To save cost, the second compressor row is made as four quarter rings of eight airfoils instead of 32 loose blades. Design one quarter.

It slides from the front onto a wheel that turns at 3,000 rpm, clockwise seen from the front. The wheel's seat has a radius of 686 mm and is 170 mm long. Its slots are 11.25 degrees apart and parallel to the shaft: 24.4 mm wide down to 4 mm below the seat, 42.4 mm wide from 20 mm, and 26.2 mm deep. They differ slightly from one another, and every root has to take its own share of the pull.

From front to rear, the air's inner wall rises from radius 708 to 731 mm and the casing falls from 1,254 to 1,228 mm. Keep 3 mm from the casing when cold. The air is damp and may carry salt. No airfoil may first bend within a tenth of 100 Hz at speed. Yearly need: 48 quarters.

A stiff quarter ring would hang on whichever roots touched first. So two slits, each 1 mm wide, part the platform between every two airfoils. One starts at the front and the other at the rear, and each stops 28 mm short of the far end. Between them stays a leaf 11 mm thick, which bends and lets each root seat by itself.

The packet is milled from 17-4PH, which is strong and stands damp air. The price is that one damaged airfoil scraps eight.

Each airfoil is about 520 mm high with a 176 mm chord, and thins from 21 mm at the foot to 6 mm at the tip. It pulls with 6.6 kg x 0.93 m x (314 rad/s)² = 0.6 MN, or 240 MPa over 2,510 mm². The platform adds 0.4 MN, so the 24 x 170 mm neck of the dovetail sees 245 MPa on average. The airfoil's centre of mass pulls some 6 mm to one side of the neck's middle, and 0.6 MN x 6 mm over 16,300 mm³ bends it by up to 220 MPa more: 465 MPa at one edge. The taper also raises the bending frequency, to an estimated 112 Hz, which must be measured.

The platform has a flat under each airfoil.

As drawn, the inner corners at the airfoils' feet and at the dovetails' necks are sharp, and would crack under this pull. Before it is made, the feet need a radius of 6 mm and the necks 2 mm, above and below; the edges of the wheel's slots must then be rounded by 2.5 mm to clear them.

The model, in FreeCAD:

```python
"""Blade packet 2. x runs forward along the shaft's axis; the wheel's seat reaches from x = 3005, its front, to 2835."""

import math
import FreeCAD as App
import Part
from FreeCAD import Vector


class Row:
    """A row of airfoils. Thickness and camber are parts of the chord; twist is added to the stagger at the tip."""
    x = 2920
    width = 170
    count = 32
    stagger = 34
    twist = 22
    thick = 0.13
    camber = -0.05
    fill = 0.86  # the airfoil's share of the width
    taper = 0.25  # what a twisted one keeps of its thickness at the tip


ORIGIN, SHAFT = Vector(0, 0, 0), Vector(1, 0, 0)


def clock(shape, angle):
    """An upright shape, turned about the shaft to a clock angle."""
    return shape.rotated(ORIGIN, SHAFT, angle - 90)


def spaced(count, first=None):
    """Even clock angles, the first half a step from zero unless it is given."""
    return [(180 / count if first is None else first) + 360 * k / count for k in range(count)]


def span(u0, u1, v0, v1):
    return [(u0, v0), (u1, v0), (u1, v1), (u0, v1)]


def both_ends(points):
    """A half outline and its image across the second axis."""
    return points + [(-u, v) for u, v in reversed(points)]


def radius_at(line, x):
    """The radius at x of a wall that is listed from front to rear."""
    (x0, r0), (x1, r1) = next((pair for pair in zip(line, line[1:]) if x >= pair[1][0]), line[-2:])
    return r0 + (r1 - r0) * (x - x0) / (x1 - x0)


def stretch(line, front, rear, off=0):
    """That wall from front to rear, moved outward by off."""
    return [(x, radius_at(line, x) + off) for x in (front, *[x for x, _ in line if rear < x < front], rear)]


PLAY, SEGMENT_GAP = 0.2, 0.01  # between the platform and the wheel's seat; degrees between the packets of a wheel
TIP = [(3900, 1340), (3560, 1340), (2200, 1130), (1370, 1050), (60, 1000)]
HUB = [(3900, 630), (3560, 630), (2200, 820), (1370, 875), (60, 910)]
TIP_GAP = 3
PACKETS = 4  # the airfoils of a quarter row are one piece
PLATFORM, PLATFORM_SLIT = 22, 1
LEAF_SHARES = (1 / 15, 1 / 6)  # two slits leave a springy leaf between neighbours, so that each root seats by itself: its thickness and its ends, in parts of the width
DOVETAIL = [(12, 6), (12, -4), (21, -20), (21, -26)]  # under each airfoil: half width, height over the wheel's seat


def section(points):
    """A closed outline."""
    return Part.Face(Part.makePolygon(points + points[:1]))


def airfoil(chord, thick, camber, place):
    """Two arcs, a sharp nose toward +x and a blunt tail, about the middle of the camber line."""
    nose, tail, half = thick / 20, max(thick / 14, 0.6), thick / 2
    front, rear = chord / 2 - thick / 5, -chord / 2
    centre = Vector(front, -camber, 0)
    ahead = Vector(chord, -4 * camber, 0).normalize() * nose
    side = Vector(-ahead.y, ahead.x, 0)
    back, belly = centre + side, centre - side
    tail_back, tail_belly = Vector(rear, tail - camber, 0), Vector(rear, -tail - camber, 0)
    wire = Part.Wire([
        Part.Arc(back, Vector(0, half, 0), tail_back).toShape(),
        Part.LineSegment(tail_back, tail_belly).toShape(),
        Part.Arc(tail_belly, Vector(0, -half, 0), belly).toShape(),
        Part.LineSegment(belly, back).toShape(),  # transonic
    ])
    wire.Placement = place
    return wire


def ring(points, arc=360, start=0):
    """A section turned about the shaft, from a clock angle on."""
    face = section([Vector(x, r, 0) for x, r in points])
    return face.revolve(ORIGIN, SHAFT, arc).rotated(ORIGIN, SHAFT, start)


def roots(outline, front, rear, angles):
    """Like bars along the shaft; the outline (y, z) is that of an upright one."""
    one = section([Vector(rear, y, z) for y, z in outline]).extrude(Vector(front - rear, 0, 0))
    return [clock(one, angle) for angle in angles]


def profile_at(z, tip=False):
    """An airfoil's section at this height. A twisted one's tip is thinner, and has half the camber."""
    chord = Row.width * Row.fill / math.cos(math.radians(Row.stagger))
    thick, camber, turn = (Row.taper, 0.5, Row.twist) if tip else (1, 1, 0)
    place = App.Placement(Vector(Row.x, 0, z), App.Rotation(Vector(0, 0, 1), Row.stagger + turn))
    return airfoil(chord, chord * Row.thick * thick, chord * Row.camber * camber, place)


def blade(inner, outer):
    """One upright airfoil between two walls."""
    low, high = min(r for _, r in inner) - 30, max(r for _, r in outer) + 5
    piece = Part.makeLoft([profile_at(low), profile_at(high, tip=True)], True, True)
    return piece.common(ring(inner + outer[::-1], 180))


def segment(points, count, gap=SEGMENT_GAP):
    """One of count segments of a ring, with a gap to its neighbours."""
    return ring(points, 360 / count - gap, gap / 2)


def lag(r):
    """How far an airfoil is set round the shaft to stand in the middle of its pitch."""
    return round(math.degrees(profile_at(0).BoundBox.Center.y / r), 2)


def share(angles, count):
    return angles[:len(angles) // count]


def packet_slits():
    """Between every two airfoils, one from the front and one from the rear."""
    leaf, end = [round(part * Row.width) for part in LEAF_SHARES]
    slits = []
    for way, ends in ((-1, (front + 1, rear + end)), (1, (front - end, rear - 1))):
        outline = span(way * leaf / 2, way * (leaf / 2 + PLATFORM_SLIT), seat_r - 1, round(radius_at(HUB, rear)) + 3)
        slits += roots(outline, *ends, share(spaced(Row.count, 0), PACKETS)[1:])
    return slits


front, rear = Row.x + Row.width / 2, Row.x - Row.width / 2
seat_r = round(radius_at(HUB, front)) - PLATFORM
angles = share(spaced(Row.count), PACKETS)

foil = blade(stretch(HUB, front + 10, rear - 10, -8), stretch(TIP, front + 10, rear - 10, -TIP_GAP))
top = stretch(HUB, front, rear + 0.1, PLATFORM)
packet = segment([*top, (rear + 0.1, seat_r + PLAY), (front, seat_r + PLAY)], PACKETS)

# a flat under each airfoil
polygons = []
for x, r in stretch(HUB, front + 1, rear - 1):
    corners = [Vector(x, (r + 1) * math.cos(math.radians(a)), (r + 1) * math.sin(math.radians(a)))
               for a in spaced(Row.count, 0)]
    polygons.append(Part.makePolygon(corners + corners[:1]))
packet = packet.common(Part.makeLoft(polygons, True, True))

packet = packet.cut(packet_slits())

dovetails = roots(both_ends([(w, seat_r + h) for w, h in DOVETAIL]), front, rear + 0.1, angles)
turn = lag(seat_r)
foils = [clock(foil, angle + turn) for angle in angles]
packet = packet.fuse(dovetails + foils).removeSplitter()

result = packet
Part.show(result)
```
